- The part joins one pole's pair of earthing blades to the copper bar that runs along the earthing shaft.
- Radii are from the shaft's axis.
- The bar is 25 mm wide and 10 mm thick, and lies between radius 10 and 20.
- The blades are 4 mm thick and lie against the part's two sides. They are 24 mm wide, and 43 mm at their roots, which stand astride the bar. They must stand 9 mm apart when free, so that a 10 mm fixed tongue spreads them.
- An M6 screw with a 148 N spring clasps the blades at radius 58.
- When the switch is closed, the fixed tongue reaches in between the blades as far as radius 83.
- It must carry 25 kA for 1 s, and closes on faults of 63 kA peak. The shaft throws through 70°, 1,000 times, in SF6.
- 5,400 are needed each year.

An earth fault enters through the blades and has to reach the bar through a joint that can't work loose. So the lug is copper and is brazed to the bar. It is laser cut from 9 mm plate, which sets the blades' free distance directly.

- **Fork:** its root stands astride the bar and reaches 7 mm down each side. The brazed area is (25 + 2 × 7) × 9 = 351 mm², against 225 mm² for a butt joint. At 25 kA that is 71 A/mm². The fork also sets the lug square on the bar.
- **Fit:** 0.05 mm of gap on each face lets the braze metal creep in. A laser holds only about 0.1 mm in copper this thick, so it leaves 0.5 mm on the fork's three inner faces, and the fork is then milled to the bar's width plus 0.1 mm.
- **Cheeks:** the root is 43 mm wide, and the blades' roots press on it and pass it the current there.
- **Arm:** 24 mm wide like the blades. It ends at radius 70, 13 mm short of the fixed tongue.
- **Hole:** drilled to 6.2 mm for the clasping screw.

Silver plating comes after brazing, so that the heat doesn't spoil it.

The part in FreeCAD (millimetres):

```python
"""Earthing lug."""

import FreeCAD as App
import Part
from FreeCAD import Vector

CONTACT_T = 10
CLOSURE = 1
JAW = CONTACT_T - CLOSURE
EARTH_W = 24
EARTH_BOLT_R = 58
BLADE_HOLE = 6.2
STAR_BAR = (25, 10)
STAR_SEAT = 10

FORK_ROOT = STAR_SEAT + 3
reach = EARTH_BOLT_R
wide = EARTH_W
play = 0.05
thick = JAW

root, floor, jaw, half = FORK_ROOT, STAR_SEAT + STAR_BAR[1] + play, STAR_BAR[0] / 2 + play, wide / 2
edge = [(floor, jaw), (root, jaw), (root, jaw + 9), (floor + 8, jaw + 9), (floor + 22, half), (reach, half)]

# The fork and the shank, closed by a round end about the bolt
sides = Part.makePolygon([Vector(u, v, 0) for u, v in edge[::-1]] + [Vector(u, -v, 0) for u, v in edge])
end = Part.Arc(Vector(reach, -half, 0), Vector(reach + half, 0, 0), Vector(reach, half, 0)).toShape()
arm = Part.Face(Part.Wire(sides.Edges + [end])).extrude(Vector(0, 0, thick))

# Round the upright edges at the corners of the fork
for (u, v), radius in zip(edge[2:5], (2, 6, 10)):
    corners = [Vector(u, v, thick / 2), Vector(u, -v, thick / 2)]
    arm = arm.makeFillet(radius, [e for e in arm.Edges
                                  if any(e.CenterOfMass.distanceToPoint(c) < 1e-3 for c in corners)])

arm = arm.cut(Part.makeCylinder(BLADE_HOLE / 2, thick + 2, Vector(EARTH_BOLT_R, 0, -1)))

result = arm
Part.show(result)
```
